In a mains transformer, the primary side must stay away from the ends of its coil former, because the output winding lies just above it. This part is the insulation that goes on the bare former first.

What it meets, measured from the former's axis:

- a tube 15.7 in diameter, 25.4 long between flanges;
- a primary winding from radius 7.9 to 10.3, with a small auxiliary winding on top up to 10.8;
- two primary leads leaving through one end, 2.0 across their sleeves, at radius 9.1 and 3.2 either side of the middle;
- two auxiliary leads of 0.45 through the same end, at radius 10.55 and 8 either side.

Creepage between mains and output must be 6 mm; half of it is to be found here, the rest in the insulation above. The windings need at least 18 of length. One per transformer, 100,000 a year.

Half of 6 mm is 3, so I build a margin 3.2 wide at each end of the former. That leaves 19.0 between them for the windings.

Polyester tape wound on the former does this with no tool of its own. First comes one wrap over the full 25.4, up to radius 7.9, so that the wire never lies on the bare tube. Narrow tape then builds each margin up to radius 10.8, level with the top of the auxiliary winding. A lower margin would let the insulation above sag at the ends, and the turns over it could slip down beside the primary.

At the end where the leads leave, the margin is gapped: 2.0 wide for each sleeved primary lead and 1.25 for each auxiliary lead. The gaps are open outward, so a lead is laid in rather than threaded, and they stop above the first wrap, which stays whole. The other end's margin is a closed ring.

The auxiliary leads belong to the mains side too, but run through their gaps to the flange without sleeves. Enamel doesn't count as insulation here, so enamelled leads would miss the 6 mm: from the flange only the half in the insulation above is left, about 3 mm. I therefore ask the auxiliary winding's designer for triple-insulated wire, 0.25 copper and 0.45 over its cover, with the cover left whole up to the pins. That cover insulates the leads from the output by itself, without help from the margin, and at 0.45 it lies easily in the 1.25 gaps.

The model, in FreeCAD:

```python
"""Margin tape."""

from math import sqrt

import FreeCAD as App
import Part
from FreeCAD import Vector

SIDES = (-1, 1)
FORMER_TUBE = 15.7
FORMER_L = 28.2
FLANGE_T = 1.4
PIN_D = 1.2
PRIMARY_Y = 3.2
AUXILIARY_Y = 8.6
MARGIN, TAPE_W = 3.2, FORMER_L - 2 * FLANGE_T  # taped margins: 6.4 of creepage from primary to secondary
WINDING_W = TAPE_W - 2 * MARGIN
PRIMARY_WIRE = 1.2
AUXILIARY_WIRE = 0.45  # over its triple insulation, as its leads have no sleeves
BASE_R = 7.9
PRIMARY_R = 10.3
AUXILIARY_R = 10.8
PRIMARY_LEAD = (PRIMARY_WIRE, PRIMARY_Y, (BASE_R + PRIMARY_R) / 2)
AUXILIARY_LEAD = (AUXILIARY_WIRE, AUXILIARY_Y - PIN_D / 2, (PRIMARY_R + AUXILIARY_R) / 2)
SLEEVE_WALL = 0.4
AXIS = Vector(1, 0, 0)


def lead_places(lead):
    """Where a winding's two leads lie across the transformer's axis."""
    _, y, radius = lead
    return [Vector(0, s * y, -sqrt(radius ** 2 - y ** 2)) for s in SIDES]


def layer(inner, outer, width):
    start = Vector(-width / 2, 0, 0)
    tube = Part.makeCylinder(outer, width, start, AXIS)
    return tube.cut(Part.makeCylinder(inner, width, start, AXIS))


def lead_slot(place, width):
    """A round-bottomed slot that runs outwards from a lead's place."""
    out = Vector(place).normalize()
    side = AXIS.cross(out) * (width / 2)
    a, b = place + side, place - side
    c, d = place * 2 - side, place * 2 + side
    bottom = Part.Arc(a, place - out * (width / 2), b).toShape()
    return Part.Face(Part.Wire([bottom] + Part.makePolygon([b, c, d, a]).Edges))


def margins(inner, floor, outer, way, *leads):
    """A full-width wrap with a margin built up at each end; those on the leads' side are gapped for them."""
    tape = layer(inner, outer, TAPE_W)
    tape = tape.cut(layer(floor, outer + 1, WINDING_W))
    for lead in leads:
        for place in lead_places(lead):
            slot = lead_slot(place, lead[0] + 2 * SLEEVE_WALL)
            tape = tape.cut(slot.extrude(AXIS * (way * TAPE_W)))
    return tape.removeSplitter()


result = margins(FORMER_TUBE / 2, BASE_R, AUXILIARY_R, 1, PRIMARY_LEAD, AUXILIARY_LEAD)
Part.show(result)
```
